- A backpack transmitter for songbirds holds its button cell between a pad on the board and this part, which is the positive contact and supplies the grip.
- Datum: centre of the pad, on the top face of the 0.6 mm board. The cell slides in along +x and rests centred there.
- Cell: 5.8 mm across, 3.3 to 3.6 mm high, top edge rounded to 0.5 mm.
- Mounting: a plated 0.7 mm hole at x = 2.2, y = 2.0.
- Press on the cell's top with 0.4 to 1.2 N over the whole height range. A cell pushed straight in must lift the contact by itself.
- A thin plastic film, open where the cell enters, lies over the holder: 4.0 mm above the board over the hole, and about 1 mm above the tallest cell near the mouth. Nothing may pierce it.
- Below the board, stay within 0.5 mm.
- 200 a year.

There is no room for a coil spring, so a post beside the cell and an arm across it flex together. In 0.35 mm stainless spring wire, with a 4 mm arm on a post 3.9 mm high, the stiffness works out at about 0.6 mm/N. The dip stands 3.0 mm above the pad, so cells lift it by 0.3 to 0.6 mm and feel 0.5 to 1 N.

At 1 N the post carries 1 x 4 / 0.0042 = 950 MPa, and about 1,300 MPa inside its bend, against 1,400. That is the part's tightest margin.

Past the dip the wire turns up, so the cell's rounded edge rides under it. It then folds back on itself, and the film meets a smooth loop instead of a cut end. The fold keeps a 0.4 mm radius, since pressing it flat would crack the wire.

Below, a 2.5 mm foot hooks under the board and takes the spring's moment off the solder. The wire is nickel plated after bending, so it solders and does not tarnish.

The part in OpenSCAD (millimetres):

```openscad
// Contact wire. x runs from the board's round tip and z from its underside, so the pad's centre lies at (3.7, 0, 0.6).

$fn = 96;
eps = 0.001;

BOARD_T = 0.6;
SPRING_WIRE = 0.35;  // plated stainless spring wire, good for 1400 MPa
SPRING_BEND = 0.5;
CELL_D = 5.8;
CELL_H = 3.6;  // the tallest; the standard allows 3.3 to 3.6
POST_AT = [6, 2.1, 0];  // 0.15 from the hole's middle, away from the cell, so that the hole also takes the bend of the foot
POST_RISE = 0.1;  // keeps the arm off the cell up to its dip
POST_FOOT = 2.5;  // hooks under the board: it sets the wire's height, and the board bears the spring's moment, not the solder
CONTACT_REACH = 4;
CONTACT_PRELOAD = 0.6;  // 0.5 N on a cell of 3.3; 1 N on one of 3.6, at 950 MPa in the post
CONTACT_NOSE = 1.2;
CONTACT_LEAD_IN = 0.45;  // turned up, so that a cell pushed straight in lifts the wire
CONTACT_RETURN = 1.2;
CONTACT_FOLD = 0.4;  // wider than a fold pressed flat, which would crack the wire
MIC_X = 8.1;
JACKET_D = 3;  // the jacket of the microphone behind the cell, which stops the cell over its pad
CELL_TOP = BOARD_T + CELL_H;
POCKET_X = MIC_X - JACKET_D / 2 - CELL_D / 2;
POST_TO_CELL = unit([POCKET_X, 0, 0] - POST_AT);
UP = [0, 0, 1];

function unit(v) = v / norm(v);

// Points and directions along a bend at the corner.
function bend(before, corner, after, radius) =
    let (
        way_in = unit(corner - before),
        way_out = unit(after - corner),
        angle = acos(way_in * way_out),
        inward = unit(way_out - way_in * cos(angle)),
        bend_start = corner - way_in * radius * tan(angle / 2),
        steps = ceil(angle * $fn / 360)
    )
    [for (k = [0 : steps])
        let (a = angle * k / steps)
        [bend_start + radius * (sin(a) * way_in + (1 - cos(a)) * inward),
         cos(a) * way_in + sin(a) * inward]];

// Straight lines between the corners, with a bend radius for each corner.
function centre_line(corners, radii) =
    let (
        last = len(corners) - 1,
        stations = [
            [corners[0], unit(corners[1] - corners[0])],
            for (i = [1 : last - 1])
                each bend(corners[i - 1], corners[i], corners[i + 1], radii[i - 1]),
            [corners[last], unit(corners[last] - corners[last - 1])]
        ]
    )
    // bends that follow each other directly share a station
    [for (i = [0 : len(stations) - 1])
        if (i == 0 || norm(stations[i][0] - stations[max(i - 1, 0)][0]) > eps) stations[i]];

// A direction square to the wire at each station, carried along without twist.
function sides(path, side, i = 0) =
    i == len(path) ? [] :
    let (along = path[i][1], square_side = unit(side - (side * along) * along))
    concat([square_side], sides(path, square_side, i + 1));

// The first leg must not run along z.
module bent_wire(corners, radii, diameter) {
    path = centre_line(corners, radii);
    side = sides(path, UP);
    n = $fn;
    last = len(path) - 1;

    points = [
        for (i = [0 : last], j = [0 : n - 1])
            let (a = 360 * j / n)
            path[i][0] + diameter / 2 * (cos(a) * side[i] + sin(a) * cross(path[i][1], side[i]))
    ];
    faces = [
        [for (j = [0 : n - 1]) j],
        for (i = [0 : last - 1], j = [0 : n - 1])
            let (k = (j + 1) % n, here = i * n, next = here + n)
            each [[here + k, here + j, next + j], [here + k, next + j, next + k]],
        [for (j = [n - 1 : -1 : 0]) last * n + j]
    ];
    polyhedron(points, faces, convexity = 6);
}

// From under the board up the post, down to the cell, up again as a lead-in, and folded back so that the end can't pierce the film.
module contact_wire() {
    post = POST_AT;
    on_cell = CELL_TOP + SPRING_WIRE / 2;
    heel = post - UP * SPRING_WIRE / 2;
    dip = post + POST_TO_CELL * CONTACT_REACH + UP * (on_cell - CONTACT_PRELOAD);
    nose = dip + POST_TO_CELL * CONTACT_NOSE + UP * CONTACT_LEAD_IN;
    fold = nose + cross(POST_TO_CELL, UP) * 2 * CONTACT_FOLD;
    end = fold + unit(dip - nose) * CONTACT_RETURN;

    bent_wire(
        [heel + POST_TO_CELL * POST_FOOT, heel, post + UP * (on_cell + POST_RISE), dip, nose, fold, end],
        [SPRING_BEND, SPRING_BEND, SPRING_BEND, CONTACT_FOLD, CONTACT_FOLD],
        SPRING_WIRE
    );
}

contact_wire();
```
